Design the lower housing of a turbomolecular pump; 2,000 a year. It holds vacuum, sheds 110 W to fan air from below, and carries everything. Heights are from the envelope joint, up positive; +X is the outlet side, +Y the back.

- Envelope: 134 bore; four M8 on a 147 circle.
- Drag plates: 133.2 outside, resting at +8; M3 on 125. Lowest disc: 110, from +6.75.
- Motor: 46 x 20, underside -16.
- Floating bearing mount: 30.2 bore, stops at -29.15 and -19.85; M40 x 1 nut below, to -36.
- Oil cartridge: 40.9 spigot, 62 flange at -42, M4 on 54.
- Two ports: M24 x 1.5, 28 seal; +X side (Y -17, height -23.5), front (X 0, -27.5).
- Purge: G1/8 at 60°, -19.
- M10 feedthrough: X 0, Y 46, seated at -18.
- Drive: behind Y 8, below -24, around a 66 core; M4 at X ±63, Y 28; its case is notched at 60° for the purge, 21 wide, down to -31.
- Cooler: M8 at Y -62.5, underside -61.
- Earth screw: M4, +X side (Y 22, height -9).

The base must be leak-tight, conduct heat and hold motor and bearing on one axis. I turn it from 6061 billet and then mill it; a casting could leak through pores.

The spigot enters the envelope with 0.1 mm play and carries a 2 mm O-ring in a 1.5 mm gland. Inside it a 118 mm chamber collects gas under the lowest disc, and two 18 mm ducts lead down to the ports. Both port seats are alike, so outlet and plug can change places.

The outside is a 160 mm round with flats 145 mm apart, which leaves corners for the M8 screws. The back is cut away below -24 for the drive, except for the 66 mm core round the bearing and a lug that carries the purge seat.

Five slots on each side of the underside, 3.5 mm wide at 6.5 mm pitch, leave 3 mm fins for the fan's air. The cartridge recess is 68.5 mm wide and stops 1 mm short of the outer slots. Edges that a hand meets are broken 0.3 mm.

The model, in build123d:

```python
"""Base."""

import math
from build123d import *

BARREL, FLATS, EDGE, BREAK = 160, 145, 0.6, 0.3
PLAY = 0.04
RING_PLAY = 0.1
GLAND_DEEP = 1.5
GLAND_WIDE = 2.65
BARREL_BORE = 134
BOLT_CIRCLE = 147
BOLT_ROOM = 16
BOLT_SEAT = -16
PURGE_ANGLE = 60
PURGE_Z = -19
SEAL_FACE = 79.3
GAS_THREAD = 9.73
GAS_SEAT = 14
GAS_TAP = 14.5
BOTTOM, LEDGE, CORE_END, CORE, STEP_Y = -61, -24, -42, 66, 8
NOTCH, NOTCH_R, LUG_WIDE, LUG_FROM, LUG_END = 47.5, 10, 19, 61, -30
SLOT_WIDE, SLOT_FIRST, SLOT_PITCH, SLOTS, SLOT_DEEP = 3.5, 11, 6.5, 5, {1: 18, -1: 13.5}
CARTRIDGE_ROOM = 2 * (SLOT_FIRST + (SLOTS - 1) * SLOT_PITCH - SLOT_WIDE / 2 - 1)  # 1 short of the outer slots
SPIGOT, SPIGOT_GLAND, DRAG_ROOM = 8, 2.5, 118
PORT_SEAT = 28
PORT_DEEP = 7
PORT_THREAD = 24
PORT_PITCH = 1.5
PORT_TAP, PORT_DRILL, DUCT = 27, 42, 18
SPARE_Z, OUTLET_Y, OUTLET_Z, ADAPTER_CIRCLE = -27.5, -17, -23.5, 43
DUCTS = [(35, OUTLET_Y), (0, -35)]  # down from the drag stages to both ports
EARTH_Y, EARTH_Z, REAR_HOLE_Z, SMALL_TAP = 22, -9, -13.5, 10
MOTOR = 46
MOTOR_Z = -16
MOTOR_FLOOR = -17.5
PURGE_DUCT, PURGE_DEEP = 5.5, SEAL_FACE - 20  # into the motor space
FEEDTHROUGH, WELL_Z, WELL_LONG, WELL_WIDE, CHANNEL_Z, CHANNEL_WIDE = (0, 46), -18, 26, 16.5, -6, 10.5
STUD = 10
STUD_HOLE = 10.2
BEARING_Z = -29
FLOAT, DAMPER = 0.15, 1.6  # the mount's way to its stops; the gland of its three rubber rings
MOUNT_NECK, MOUNT_ROOT, MOUNT_BODY, MOUNT_H = 25, 27, 4.7, 9
MOUNT, MOUNT_Z = MOUNT_ROOT + 2 * DAMPER, BEARING_Z - FLOAT  # its bore in the base
MOUNT_STOP = BEARING_Z + MOUNT_H + FLOAT
RETAINER = 40
RETAINER_Z = -36
CARTRIDGE = 41
CARTRIDGE_CIRCLE = 54
CARTRIDGE_SEAT = 46.2
DRAG_CIRCLE = 125
DRAG_TAP = 8
RUN_OUT = 2
PURGE_HEAD = 17
FOOT_Y = 62.5
FOOT_TAP = 12
CASE_SCREWS = [(-63, 28), (63, 28)]
UP = (Align.CENTER, Align.CENTER, Align.MIN)


def polar(r, angle):
    return r * math.cos(math.radians(angle)), r * math.sin(math.radians(angle))


def wall(angle, z, r=FLATS / 2, aside=0):
    """A plane on the pump's side, looking outward."""
    return Plane(Vector(*polar(r, angle), z) + polar(aside, angle + 90), polar(1, angle + 90), polar(1, angle))


SPARE, OUTLET = wall(-90, SPARE_Z), wall(0, OUTLET_Z, aside=OUTLET_Y)
EARTH, REAR_HOLE = wall(0, EARTH_Z, aside=EARTH_Y), wall(90, REAR_HOLE_Z)
PURGE = wall(PURGE_ANGLE, PURGE_Z, SEAL_FACE)
WELL = Plane((*FEEDTHROUGH, WELL_Z))


def below(z, x=0, y=0):
    """A place on an underside, looking down."""
    return Location((x, y, z), (180, 0, 0))


def section(*corners):
    """Half section of a turned piece from its corners: (diameter, height) or (diameter, height, chamfer)."""
    points = [Vector(c[0] / 2, c[1]) for c in corners]
    outline = []
    for before, p, after, corner in zip(points[-1:] + points, points, points[1:] + points[:1], corners):
        outline += [p + (q - p).normalized() * corner[2] for q in (before, after)] if corner[2:] else [p]
    with BuildSketch(Plane.XZ) as half:
        Polygon(*outline, align=None)
    return half.sketch.face()


def gland(d, z, play=PLAY):
    """Corners of an O-ring groove in a spigot that enters a bore of d."""
    root = d - 2 * GLAND_DEEP
    return (d - play, z), (root, z), (root, z + GLAND_WIDE), (d - play, z + GLAND_WIDE)


def base_section():
    seat, spigot = MOUNT_Z + MOUNT_BODY + 2 * DAMPER, BARREL_BORE - RING_PLAY
    return section(
        (CARTRIDGE_ROOM, BOTTOM), (BARREL, BOTTOM), (BARREL, 0), (spigot, 0), *gland(BARREL_BORE, SPIGOT_GLAND, RING_PLAY),
        (spigot, SPIGOT, 0.5), (DRAG_ROOM, SPIGOT, BREAK), (DRAG_ROOM, 0), (MOTOR + PLAY, 0, 0.5), (MOTOR + PLAY, MOTOR_Z),
        (MOTOR - 3, MOTOR_Z), (MOTOR - 3, MOTOR_FLOOR), (16, MOTOR_FLOOR), (16, MOUNT_STOP), (MOUNT_NECK + 0.6, MOUNT_STOP),
        (MOUNT_NECK + 0.6, seat), (MOUNT, seat), (MOUNT, MOUNT_Z, 0.5), (RETAINER + 0.4, MOUNT_Z),
        (RETAINER + 0.4, MOUNT_Z - RUN_OUT), (RETAINER, MOUNT_Z - RUN_OUT), (RETAINER, RETAINER_Z), (CARTRIDGE, RETAINER_Z),
        (CARTRIDGE, CORE_END + GLAND_DEEP), (CARTRIDGE_SEAT, CORE_END + GLAND_DEEP), (CARTRIDGE_SEAT, CORE_END), (CARTRIDGE_ROOM, CORE_END))


def lug_outline(room=0):
    """The lug that carries the purge port down into the drive case's notch."""
    with BuildSketch() as lug:
        with Locations(Rot(Z=PURGE_ANGLE) * Pos(BARREL / 2, 0)):
            RectangleRounded(BARREL - 2 * (LUG_FROM - room), LUG_WIDE + 2 * room, 2)
    return lug.sketch


def drive_bay():
    """The back half of the base, which gives way to the drive."""
    with BuildSketch() as bay:
        with Locations((0, STEP_Y)):
            Rectangle(BARREL + 40, BARREL / 2 + 15, align=(Align.CENTER, Align.MIN))
        Circle(CORE / 2, mode=Mode.SUBTRACT)
        fillet(vertices().sort_by_distance((0, 0, 0))[:2], NOTCH_R)
    return bay.sketch


def bolt_notches():
    with BuildSketch() as notches:
        with Locations(*[(side * (NOTCH + 20), -NOTCH - 20) for side in (-1, 1)]):
            RectangleRounded(40, 40, NOTCH_R)
    return notches.sketch


def feedthrough_well():  # its flanks keep the feedthrough from turning
    with BuildSketch(WELL) as floor:
        SlotOverall(WELL_LONG, WELL_WIDE)
    return floor.sketch.face()


def lead_channel():  # from the motor to the well
    with BuildSketch(Plane.XY.offset(CHANNEL_Z)) as floor:
        SlotCenterPoint((0, 32), FEEDTHROUGH, CHANNEL_WIDE)
    return floor.sketch.face()


def handled_edges(base):
    """The base's square edges that a hand meets: underside, lug, slot mouths, the step and its ledge."""
    flats = ShapeList(base.faces().sort_by(axis)[end] for axis in (Axis.X, Axis.Y) for end in (0, -1))
    outer = base.edges().filter_by(lambda e: math.hypot(e.center().X, e.center().Y) > FLATS / 2 - EDGE)
    undersides = base.edges().filter_by(lambda e: round(e.center().Z, 2) in (BOTTOM, LUG_END))
    rim = outer.filter_by(lambda e: round(e.center().Z, 2) == LEDGE and e.length > LUG_WIDE)
    slot_mouths = outer.filter_by(Axis.Z).filter_by_position(Axis.Z, BOTTOM, BOTTOM + SLOT_DEEP[-1])
    return list({*undersides, *rim, *slot_mouths, *flats.edges().filter_by_position(Axis.Z, BOTTOM, LUG_END)})


with BuildPart() as base:
    revolve(base_section())
    Box(FLATS, FLATS, BARREL, mode=Mode.INTERSECT)
    chamfer(edges().filter_by_position(Axis.Z, 0, 0).filter_by(lambda e: (e @ 0).length > FLATS / 2), EDGE)
    with BuildSketch(Plane.XY.offset(LEDGE)):
        add([drive_bay(), bolt_notches()])
        add(lug_outline(), mode=Mode.SUBTRACT)
    extrude(amount=BOTTOM - LEDGE, mode=Mode.SUBTRACT)
    extrude(Pos(Z=LUG_END) * drive_bay(), BOTTOM - LUG_END, mode=Mode.SUBTRACT)
    for side, deep in SLOT_DEEP.items():
        with Locations(*[(side * (SLOT_FIRST + n * SLOT_PITCH), 0, BOTTOM) for n in range(SLOTS)]):
            Box(SLOT_WIDE, BARREL, deep, align=UP, mode=Mode.SUBTRACT)
    with Locations(below(BOTTOM)), PolarLocations(BOLT_CIRCLE / 2, 4, 45):
        CounterBoreHole(4.5, BOLT_ROOM / 2, BOLT_SEAT - BOTTOM)
    chamfer(handled_edges(base.part), BREAK)
    with Locations(SPARE, OUTLET):
        CounterBoreHole(PORT_THREAD / 2, PORT_SEAT / 2, PORT_DEEP, PORT_TAP)
        Hole((PORT_THREAD - PORT_PITCH) / 2, PORT_DRILL)
        CounterSinkHole(PORT_SEAT / 2, PORT_SEAT / 2 + 0.5, 1, 90)
    with Locations((0, 0, SPIGOT)), PolarLocations(DRAG_CIRCLE / 2, 4, 45):
        Hole(1.5, DRAG_TAP)
    with Locations(*DUCTS):
        Hole(DUCT / 2, -OUTLET_Z)
    with Locations(SPARE), PolarLocations(ADAPTER_CIRCLE / 2, 2, 45):
        CounterSinkHole(2.5, 3, SMALL_TAP, 90)
    with Locations(EARTH, REAR_HOLE, *[below(LEDGE, *at) for at in CASE_SCREWS]):
        Hole(2, SMALL_TAP + 3)
    with Locations(below(CORE_END)), PolarLocations(CARTRIDGE_CIRCLE / 2, 4, 45):
        Hole(2, SMALL_TAP)
    with Locations(below(BOTTOM, 0, -FOOT_Y)):
        Hole(4, FOOT_TAP)
    with Locations(PURGE):
        CounterBoreHole(GAS_THREAD / 2, GAS_SEAT / 2, GLAND_DEEP, GAS_TAP)
        Cylinder(PURGE_HEAD / 2 + 0.5, 2, align=UP, mode=Mode.SUBTRACT)
        Hole(PURGE_DUCT / 2, PURGE_DEEP)
    extrude(feedthrough_well(), -WELL_Z, mode=Mode.SUBTRACT)
    extrude(lead_channel(), -CHANNEL_Z, mode=Mode.SUBTRACT)
    with Locations(WELL):
        CounterBoreHole(STUD_HOLE / 2, STUD / 2 + GLAND_WIDE, GLAND_DEEP, WELL_Z - LEDGE)

result = base.part
```
